Joins a 3D printer's head to its slide. Datum: middle of the slide block's front face; x right, y back, z up.

- Block: M4 on 26 × 26, 34 high. Behind it a 20 mm beam, y 28 to 48, z ±10.
- Belt: 6 mm GT2, both ends held here; teeth up at z −18.6, middle y 38; 50 N.
- Feed motor: NEMA 17, face at x 8, body to the right, axis y −30.15, z 10; 80 °C.
- Extruder: face at x 4, on 3 mm dowels at y −65, z 0 and y −13, z 10. Its gear meshes with the motor's; backlash 0.2, as each gear's teeth are 0.1 thin.
- Cable chain: M3 at x −14 and −3, y 33, on a face at z 32.
- Loom: 8 mm, gripped at x 7, y 33, z 46. Socket, 31 × 11, at x 34, z 40.
- Right stop: x 40, y 34 to 42, z −29 to −22.
- One a year.

So many faces in different planes suit a single print. It is ASA because the motor runs hot.

An 8 mm plate sits on the block, with the screw heads sunk 4 mm. From it a 4 mm wall runs forward between motor and extruder. The gear mesh depends on this wall, so the motor's pilot hole (22.03 mm) and the dowel holes (3.03 mm) are reamed in one jig.

Below the beam, a 72 mm jaw grips the belt in 35 tooth pockets, about 17 for each end. The jaw's right end is the stop. The part prints on its left side, so the belt pulls across the layers, but 50 N on some 570 mm² is only 0.1 MPa.

Above the block, a 14 mm shelf reaches back over the beam. It is deep enough for the chain's threaded inserts and carries an upright lug that grips the loom. The plug's socket snaps into an extension of the plate.

The part in CadQuery (millimetres):

```python
"""Head carriage."""

import cadquery as cq

UP_Y = 130
CLEAR = {2: 2.4, 3: 3.4, 4: 4.5, 5: 5.5, 6: 6.6, 8: 9, 10: 10.6}  # clearance holes
SINK = {3: 6.5, 4: 8, 5: 10.5, 6: 12, 8: 17}  # counterbores
INSERT_D = 4
INSERT_HOLE = 7.5
HGW15 = (47, 24, 40, 30, 38, 5, 9)
HGH15 = (34, 28, 40, 26, 26, 4, 5)
NEMA17 = (42.3, 40, 4.5, 31, 22, 5, 26)
LOOM_D, CORD_D, MAINS_D, THIN_D = 10, 8, 6, 3
BUSHES = {THIN_D: (7.9, 7), MAINS_D: (12.7, 11.4), CORD_D: (15.9, 14), LOOM_D: (19, 16.8)}  # strain-relief bushes by their cord: the hole, and across its flats
BELT_W = 6
BELT_T = 0.9
BELT_PITCH = 2
PULLEY_D = 12.2
BELT_POCKET = ((0.35, 0), (0.5, 0.75), (1.5, 0.75), (1.65, 0))  # one pitch of a jaw for GT2 teeth
BEAM = 20
BEAM_Z = 193
CARRIER_T = 6
CARRIER_BACK = -HGW15[1]
CARRIER_FACE = CARRIER_BACK - CARRIER_T
BEAM_Y = UP_Y + CARRIER_FACE - BEAM / 2
X_BELT_DROP = 12.5
CHAIN_Y = 85
CHAIN_END = (-34, 236)
END_HOLES = (20, 31)
FEED = (-12, 0, 203)
HEAD_BACK = BEAM_Y - BEAM / 2 - HGH15[1]
HEAD_T, HEAD_X, HEAD_Z, HEAD_WALL, HEAD_STOP = 8, (-32, 32), (164, 225), (16, 20), 40
BRIDGE_Z, BRIDGE_BACK = BEAM_Z + HGH15[0] / 2 + 1, BEAM_Y + BEAM / 2 - 1
HEAD_BUSH = (7, CHAIN_Y, CHAIN_END[1] + 3)
HEAD_PLUG_AT = (34, 233)
HEAD_SOCKET = (31, 11)
FEED_Y = 4.85
MODULE = 0.5
PINION_TEETH = 17
GEAR_TEETH = 51
PRESS = 0.03
FEED_MOTOR_Y = FEED_Y + MODULE * (PINION_TEETH + GEAR_TEETH) / 2
MOTOR_SCREW, BODY_SCREW, *FEED_SCREWS = [(FEED_MOTOR_Y + j * NEMA17[3] / 2, k * NEMA17[3] / 2) for j, k in ((-1, -1), (1, 1), (-1, 1), (1, -1))]
MOTOR_COUNTERSINK = 6.8
HOUSING_Z = 23
PIVOT = (-13, -10)
DOWEL_D = 3
DOWELS = [PIVOT, (39, 0)]
WALL = 2.5


def about(size, middle=0):
    return middle - size / 2, middle + size / 2


def corners(a, b, middle=(0, 0)):
    return [(u, v) for u in about(a, middle[0]) for v in about(b, middle[1])]


def pad(outline, span):
    """An outline in x and z, extruded along y between two limits."""
    return cq.Workplane("XZ", origin=(0, span[1], 0)).polyline(outline).close().extrude(span[1] - span[0])


def block(x, y, z):
    """A box between limits."""
    return cq.Workplane("XY").box(x[1] - x[0], y[1] - y[0], z[1] - z[0], centered=False).translate((x[0], y[0], z[0]))


def belt_jaw(middle, length, z, span):
    """The slit that grips a belt's run. The run's toothed face is at height z, and looks up."""
    (start, end), back, count = about(length, middle), z - BELT_T, int(length / BELT_PITCH) - 1
    rack = [(middle + BELT_PITCH * (k - count / 2) + u, z + deep) for k in range(count) for u, deep in BELT_POCKET]
    return pad([(start, z), *rack, (end, z), (end, back), (start, back)], span)


HEAD_HOLES = corners(HGH15[3], HGH15[4], (0, BEAM_Z))
CHAIN_END_HOLES = [(CHAIN_END[0] + x, CHAIN_Y) for x in END_HOLES]


def make_head_carriage():
    """Plate on the X block, with the feed motor's wall, the belt's jaw, the chain's bridge and the lug of the head's socket. The middle of the slide block's front face is at x 0, y 52, z 193 here."""
    plate, run = (HEAD_BACK - HEAD_T, HEAD_BACK), BEAM_Z - X_BELT_DROP - PULLEY_D / 2
    wall, jaw, (x, y, z) = tuple(FEED[0] + x for x in HEAD_WALL), (HEAD_X[0], HEAD_STOP), HEAD_BUSH
    (left, right), top = about(HEAD_SOCKET[0] + 2 * WALL, HEAD_PLUG_AT[0]), HEAD_PLUG_AT[1] + HEAD_SOCKET[1] / 2 + WALL
    wall_t = wall[1] - wall[0]
    bush_d, bush_flats = BUSHES[CORD_D]
    bush = (
        cq.Workplane("YZ", origin=(x - WALL, y, z))
        .circle(bush_d / 2)
        .extrude(WALL)
        .intersect(cq.Workplane("YZ", origin=(x - WALL, y, z)).rect(bush_flats, bush_d + 2).extrude(WALL))
    )

    body = (
        block(HEAD_X, plate, HEAD_Z)
        .union(block(wall, (PIVOT[0] - 5, plate[0]), about(2 * HOUSING_Z, FEED[2])))  # also covers the gears
        .union(block((HEAD_X[0], wall[0]), (HEAD_BACK, BRIDGE_BACK), (BRIDGE_Z, HEAD_Z[1])))
        .union(block(jaw, (plate[0], BEAM_Y + BELT_W / 2 + 1), (HEAD_Z[0], run + 1)))  # its end is the right stop
        .union(block(jaw, (BEAM_Y - BEAM / 2 - 2, BEAM_Y + BELT_W / 2 + 1), (run, run + 6)))
        .union(pad([(x - 14, BRIDGE_Z), (x, BRIDGE_Z), (x, z + 12), (x - WALL, z + 12), (x - 14, HEAD_Z[1])], (y - 14, BRIDGE_BACK)))  # holds the loom
        .cut(block((x - 14, x - WALL), (y - 11, BRIDGE_BACK), (HEAD_Z[1], z + 12)))
        .cut(bush)
        .union(pad([(left, HEAD_Z[1]), (HEAD_X[1], HEAD_Z[1] - 20), (right, HEAD_Z[1]), (right, top), (left, top)], plate))
        .cut(block(about(HEAD_SOCKET[0] + 0.3, HEAD_PLUG_AT[0]), plate, about(HEAD_SOCKET[1] + 0.3, HEAD_PLUG_AT[1])))
        .cut(belt_jaw(sum(jaw) / 2, jaw[1] - jaw[0], run, (BEAM_Y - BELT_W / 2 - 0.2, BEAM_Y + BELT_W)))
    )

    return (
        body.copyWorkplane(cq.Workplane("XZ", origin=(0, plate[0], 0)))
        .pushPoints(HEAD_HOLES)
        .cboreHole(CLEAR[4], SINK[4], HEAD_T / 2, HEAD_T)
        .copyWorkplane(cq.Workplane("YZ", origin=(wall[1], 0, 0)))
        .pushPoints([(FEED_MOTOR_Y, FEED[2])])
        .hole(NEMA17[4] + PRESS, wall_t)  # the motor's pilot and the body's dowels set the gears' mesh
        .copyWorkplane(cq.Workplane("YZ", origin=(wall[1], 0, 0)))
        .pushPoints([(v, FEED[2] + w) for v, w in DOWELS])
        .hole(DOWEL_D + PRESS, wall_t)
        .copyWorkplane(cq.Workplane("YZ", origin=(wall[1], 0, 0)))
        .pushPoints([(v, FEED[2] + w) for v, w in (BODY_SCREW, *FEED_SCREWS)])
        .hole(CLEAR[3], wall_t)
        .copyWorkplane(cq.Workplane("ZY", origin=(wall[0], 0, 0)))
        .pushPoints([(FEED[2] + MOTOR_SCREW[1], MOTOR_SCREW[0])])
        .cskHole(CLEAR[3], MOTOR_COUNTERSINK, 90, wall_t)
        .copyWorkplane(cq.Workplane("XY", origin=(0, 0, HEAD_Z[1])))
        .pushPoints(CHAIN_END_HOLES)
        .hole(INSERT_D, INSERT_HOLE)
    )


result = make_head_carriage()
```
